- Datum: pitch axis y (left) and roll axis x (forward) cross at the origin.
- Job: the link between a robot's thigh and pelvis. It holds the pitch drive and is turned by the roll drive.
- Pitch drive: flange 126 mm across, seated at y = 16; barrel 100 mm across, back to y = -49, with its board behind it to y = -57; eight M6 on a 114 mm circle. Peak 453 N m.
- Roll drive, behind: output face x = -85, 82 mm across, pilot 36, six M6 on a 64 mm circle. Its rollers are at x = -102. The pelvis wall begins at x = -79, with an 86 mm hole. Peak 233 N m.
- Front bearing: bore 25, from x = 72 to 79. It must not fix the link lengthwise.
- Right-hand idler plate, against y = -68: M6 at x = -71.5, z = 0 and ±24; 6 mm pins at z = ±35.
- Covers: M3 at x = ±52, z = -52.
- Three cables, 13 mm wide together, enter the roll drive's bore.
- 300 a year.

Four interfaces on two crossed axes must stay true to each other, so the link is one piece, milled from a 7075-T6 billet. A ring 20 mm thick holds the pitch drive. A 13 mm wall behind it takes the roll output and runs across to the idler plate's face. A short boss carries the output face through the pelvis wall's hole.

The front journal is part of the link, milled last. Pitch torque loads it with 453 / 0.178 = 2.5 kN; 10.5 mm out from the collar's root that is 13 MPa, so a separate steel pin would gain nothing. It is 24.98 mm across, to slide in the bearing, and its collar stops 0.5 mm short.

Beside the roll bore a slot reaches 21 mm to the right, so that the cables can bend in past the pitch drive. The cables, two of them 48 V power cores, have 0.5 mm a side in it and shift as the link rolls: on sharp edges they could chafe through. So the slot's front edge, and the ring's edge that the cables bend past, are rounded to 1 mm. The idler's pins are pressed in here. Two small ears carry the cover screws. The surface is anodised.

CAD program (CadQuery, mm):

```python
"""Hip gimbal."""

import math
import cadquery as cq


def polar(radius, degrees):
    return radius * math.cos(math.radians(degrees)), radius * math.sin(math.radians(degrees))


CLEAR = {6: 6.6}
CAP_HEAD = {6: 10}  # ISO 4762
BEARINGS = {6805: (25, 37, 7)}
PLAY = 0.04
CLOSE_PLAY = 0.02
LEAD_IN = 0.4
DOWEL_PRESS = 0.02
COVER_TAP = 8

# The joint drives: S32 turns the roll, S40 the hip
S32_OUTPUT_D, S32_PILOT, S32_TUBE = 82, 36, 20
S32_OUTPUT_SCREWS = (64, 6)  # bolt circle, thread
S40_GEAR_D, S40_BARREL = 126, 100
S40_RING_SCREWS = (114, 6, 8)  # bolt circle, thread, count
PILOT_HEIGHT = 1.5

LEG_SEAT = 16
IDLER_Y = (-77, -68)
IDLER_BEARING = 6805
STUB_COLLAR = 27.5
GIMBAL_T, GIMBAL_BACK, GIMBAL_HALF, GIMBAL_NOSE = 20, (-78, -65), 42, (51.5, 65, -16, 16)
GIMBAL_SCREWS, GIMBAL_DOWELS = [(-71.5, z) for z in (-24, 0, 24)], [(-71.5, -35), (-71.5, 35)]
HIP_SCREWS = [(52, -52), (-52, -52)]
HANGER_X = (72, 80)
ROLL_FACE = -85
CABLE_EDGE = 1  # the radius of the edges that the cables bend past


def across_x(at):
    """The workplane across X. Its coordinates are (y, z), and it extrudes toward +X."""
    return cq.Workplane("YZ", origin=(at, 0, 0))


def across_y(at):
    """The workplane across Y. Its coordinates are (x, z), and it extrudes toward -Y."""
    return cq.Workplane("XZ", origin=(0, at, 0))


def belt(plane, *wheels):
    """The outline stretched round discs (u, v, radius), listed anticlockwise; a radius of 0 is a corner."""
    runs = []
    for (u, v, r), (p, q, s) in zip(wheels, wheels[1:] + wheels[:1]):
        out = math.degrees(math.atan2(q - v, p - u) - math.acos((r - s) / math.hypot(p - u, q - v)))
        (du, dv), (dp, dq) = polar(r, out), polar(s, out)
        runs.append(((u + du, v + dv), (p + dp, q + dq)))
    wire = plane.moveTo(*runs[0][0])
    for (_, b), (c, _) in zip(runs, runs[1:] + runs[:1]):
        wire = wire.lineTo(*b)
        if math.dist(b, c) > 1e-6:
            wire = wire.tangentArcPoint(c, relative=False)
    return wire.close()


def seat(d, depth, mouth, way):
    """A fitted bore with its lead-in."""
    mouth, way = cq.Vector(*mouth), cq.Vector(*way)
    bore = cq.Workplane(obj=cq.Solid.makeCylinder(d / 2, depth, mouth, way))
    lead_in = cq.Solid.makeCone(d / 2 + LEAD_IN, d / 2 - LEAD_IN, 2 * LEAD_IN, mouth, way)
    return bore.union(cq.Workplane(obj=lead_in))


def make_hip_gimbal():
    y0, y1 = LEG_SEAT - GIMBAL_T, LEG_SEAT
    (x, z), r, (journal, _, width) = HIP_SCREWS[0], S40_GEAR_D / 2 + 1, BEARINGS[IDLER_BEARING]
    back, front = GIMBAL_BACK
    nose_back, nose_front, nose_low, nose_high = GIMBAL_NOSE

    wall = (
        across_x(back)
        .moveTo((IDLER_Y[1] + GIMBAL_HALF) / 2, 0)
        .rect(GIMBAL_HALF - IDLER_Y[1], 2 * GIMBAL_HALF)
        .extrude(front - back)
        .union(across_x(ROLL_FACE).circle(S32_OUTPUT_D / 2).extrude(back - ROLL_FACE))
        .cut(across_x(ROLL_FACE).center(-7, 0).slot2D(28, 14).extrude(front - ROLL_FACE))  # lets the three cables past the ring
        .edges(cq.selectors.BoxSelector((front - 0.1, -22, -8), (front + 0.1, 8, 8)))
        .fillet(CABLE_EDGE)  # the slot's front edge, while the wall stands alone
    )

    # The ring, with its lugs for the cover screws, its root at the wall and its nose
    tangent = math.degrees(math.atan2(nose_high, nose_front) + math.acos(r / math.hypot(nose_front, nose_high)))
    ring = (
        belt(across_y(y1), (0, 0, r), (-x, z, 7), (0, 0, r), (x, z, 7), (0, 0, r), (nose_front, nose_high, 0))
        .extrude(GIMBAL_T)
        .union(
            across_y(y1)
            .polyline([(0, 0), polar(r, -tangent), (nose_front, nose_low), (nose_front, nose_high)])
            .close()
            .extrude(GIMBAL_T)
        )
        .union(across_y(y1).moveTo(back / 2, 0).rect(-back, 2 * GIMBAL_HALF).extrude(GIMBAL_T))
        .edges("|Y")
        .filter(lambda e: abs(abs(e.Center().z) - GIMBAL_HALF) < 1e-3 and e.Center().x > front)
        .fillet(5.1)
    )
    part = wall.union(ring)

    part = part.union(
        across_y(y0)
        .moveTo((nose_back + nose_front) / 2, 0)
        .rect(nose_front - nose_back, nose_high - nose_low)
        .extrude(y0 + y1)
    )
    part = part.union(across_x(nose_front).circle(STUB_COLLAR / 2).extrude(HANGER_X[0] - 0.5 - nose_front))
    # the waist roll's front journal, which floats in its bearing: 13 MPa at peak torque
    part = part.union(
        across_x(nose_front)
        .circle((journal - CLOSE_PLAY) / 2)
        .extrude(HANGER_X[0] + width - nose_front)
        .faces(">X")
        .edges()
        .chamfer(LEAD_IN)
    )

    # The bore and tapped holes that take the hip cartridge's housing
    circle, thread, count = S40_RING_SCREWS
    part = part.cut(seat(S40_BARREL, GIMBAL_T, (0, y1, 0), (0, -1, 0)))
    part = part.cut(
        across_y(y1).polarArray(circle / 2, 180 / count, 360, count).circle(thread / 2).extrude(GIMBAL_T)
    )

    # The recess, cable hole and screw holes with which the gimbal sits on the roll cartridge's output
    circle, m = S32_OUTPUT_SCREWS
    spots = [polar(circle / 2, angle) for angle in (0, 45, 135, 180, 225, 315)]  # two gaps clock the link
    part = part.cut(seat(S32_PILOT + PLAY, PILOT_HEIGHT + 0.5, (ROLL_FACE, 0, 0), (1, 0, 0)))
    part = part.cut(across_x(ROLL_FACE).circle((S32_TUBE - 2) / 2).extrude(front - ROLL_FACE))  # also opens the slot's end again, which the ring had filled
    part = part.cut(across_x(ROLL_FACE).pushPoints(spots).circle(CLEAR[m] / 2).extrude(front - ROLL_FACE))
    part = part.cut(across_x(front).pushPoints(spots).circle((CAP_HEAD[m] + 1) / 2).extrude(-m))

    # rounds the ring's edge across the slot
    part = part.cut(
        cq.Workplane("XY", origin=(0, 0, -7.5))
        .moveTo(front - 0.5, y0 - 0.5)
        .lineTo(front + 2, y0 - 0.5)
        .lineTo(front + 2, y0)
        .lineTo(front + CABLE_EDGE, y0)
        .tangentArcPoint((front, y0 + CABLE_EDGE), relative=False)
        .lineTo(front, y0 + 2)
        .lineTo(front - 0.5, y0 + 2)
        .close()
        .extrude(15)
    )

    part = part.cut(across_y(IDLER_Y[1]).pushPoints(GIMBAL_SCREWS).circle(3).extrude(-21))
    for u, v in GIMBAL_DOWELS:  # reamed for ISO 2338 m6 pins, tight in this piece
        part = part.cut(seat(6 - DOWEL_PRESS, 11, (u, IDLER_Y[1], v), (0, 1, 0)))
    part = part.cut(across_y(y0).pushPoints(HIP_SCREWS).circle(1.5).extrude(-COVER_TAP))
    part = part.cut(across_y(y1).pushPoints(HIP_SCREWS).circle(1.5).extrude(COVER_TAP))
    return part


result = make_hip_gimbal()
```
